The upper knives of a battery-foil slitter must stand 58 mm apart, to match the lower ones, and spacers between their holders set that distance. Holders, 20 long, and spacers alternate on a 55 mm shaft with a 6 mm key, clamped by a nut; each knife has a bore of 65 and floats on the end of its holder, pushed by a spring towards the next spacer, which must keep it from coming off, and the stack is set 0.3 past the point where the knives touch. The foil passes below on rings 99.6 in diameter, whose axis comes as near as 97.6, operators restack the shaft for other strip widths, and 200 spacers are needed a year.

Length is what this ring is for: 58 - 20 = 38. Errors add up along the shaft, so the end faces are ground. If each spacer were 0.01 out, the fifth knife would be 4 × 0.01 = 0.04 out, well inside the 0.3 by which the stack is set past touching.

It is turned from O1 tool steel, hardened and ground, because a dent picked up in restacking would tilt the next holder. The keyway's inside corners have a radius of 0.5, so that they don't crack in hardening, and the outer edges are chamfered by 0.3.

The outside diameter is 80. That puts a shoulder 7.5 high behind the knife's 65 bore, which keeps the knife on its holder when nothing else does. Below, 97.6 - 49.8 - 40 = 7.8 stays free for the foil. For another strip width only the length changes.

The part in OpenSCAD (millimetres):

```openscad
// Knife spacer.

$fn = 192;

KEY_W = 6;
KEY_HUB = 2.8;  // DIN 6885: depth in the hub
KEY_R = 0.5;  // inside corners of hardened pieces: keyways
STRIP = 58;
RING_D = 80;
ARBOR_D = 55;
HOLDER_L = 20;
SPACER_L = STRIP - HOLDER_L;
edge = 0.3;
eps = 0.01;

// Ring about z, all four corners chamfered by edge.
module ring(outside, inside, length, edge) {
    ro = outside / 2;
    ri = inside / 2;
    rotate_extrude()
        polygon([
            [ri + edge, 0], [ro - edge, 0],
            [ro, edge], [ro, length - edge],
            [ro - edge, length], [ri + edge, length],
            [ri, length - edge], [ri, edge]
        ]);
}

module keyway(diameter, width, z0, z1, root) {
    depth = diameter / 2 + KEY_HUB;
    translate([0, 0, z0 - eps])
        linear_extrude(z1 - z0 + 2 * eps)
            offset(r = root) offset(delta = -root)
                translate([-width / 2, 0])
                    square([width, depth]);
}

difference() {
    ring(RING_D, ARBOR_D, SPACER_L, edge);
    keyway(ARBOR_D, KEY_W, 0, SPACER_L, KEY_R);
}
```
